Two rings hold a servo rotor's sheet stack together from its ends, and give metal to drill away when the rotor is balanced. That makes 6,000 a year.

Datum: the shaft line and the end face of the stack. The shaft's steel seat is 50 mm in diameter and 153 mm long, and the stack takes 140 mm of it. The second ring must hold wherever the pressed stack happens to end. Magnets lie on the stack at radii 43 to 47.1, and end 0.25 mm short of its face; the ring must not short-circuit their field. The finished rotor is pushed through a stator bore of 97 mm.

It turns at up to 3000 r/min and runs at up to 100 °C, at which the grip on the shaft must last.

A plain steel ring would carry the magnets' flux from pole to pole across their ends, so this one is stainless 304, which is hardly magnetic. It is a flat ring, laser-cut and then bored.

To grip anywhere along the seat it uses no groove or thread, only a shrink fit. The bore is 49.94 mm, 0.06 mm tight. That puts roughly 150 MPa of hoop tension in the ring's bore. With the pressure of the fit this comes close to the yield of 304, so I go no tighter. Stainless grows faster than the shaft, by 50 x 5.5e-6 x 80 = 0.02 mm at 100 °C, so about 0.04 mm of the fit remains.

Two rings of 6 mm and the stack take 152 mm of the 153 mm seat. The outside is 94 mm: it covers the magnets' ends to within 0.1 mm, offers metal for balancing far from the axis, and passes the stator with 1.5 mm all round. One edge of the bore has a 0.5 mm chamfer.

The model, in OpenSCAD:

```openscad
// Balance plate. Shrunk on; the rear one grips while the press holds the stack tight,
// wherever that ends. The holes that balance the rotor differ from one to the next and
// are left out.

$fn = 192;

LEAD_IN = 0.5;
CORE_SEAT_D = 50;
BALANCE_D = 94;
BALANCE_T = 6;
BALANCE_TIGHT = 0.06;

bore_r = (CORE_SEAT_D - BALANCE_TIGHT) / 2;

BALANCE_BORE = [
    [bore_r, 0],
    [bore_r, BALANCE_T - LEAD_IN],
    [bore_r + LEAD_IN, BALANCE_T]
];

module plate() {
    rotate_extrude()
        polygon(concat(
            BALANCE_BORE,
            [[BALANCE_D / 2, BALANCE_T], [BALANCE_D / 2, 0]]
        ));
}

plate();
```
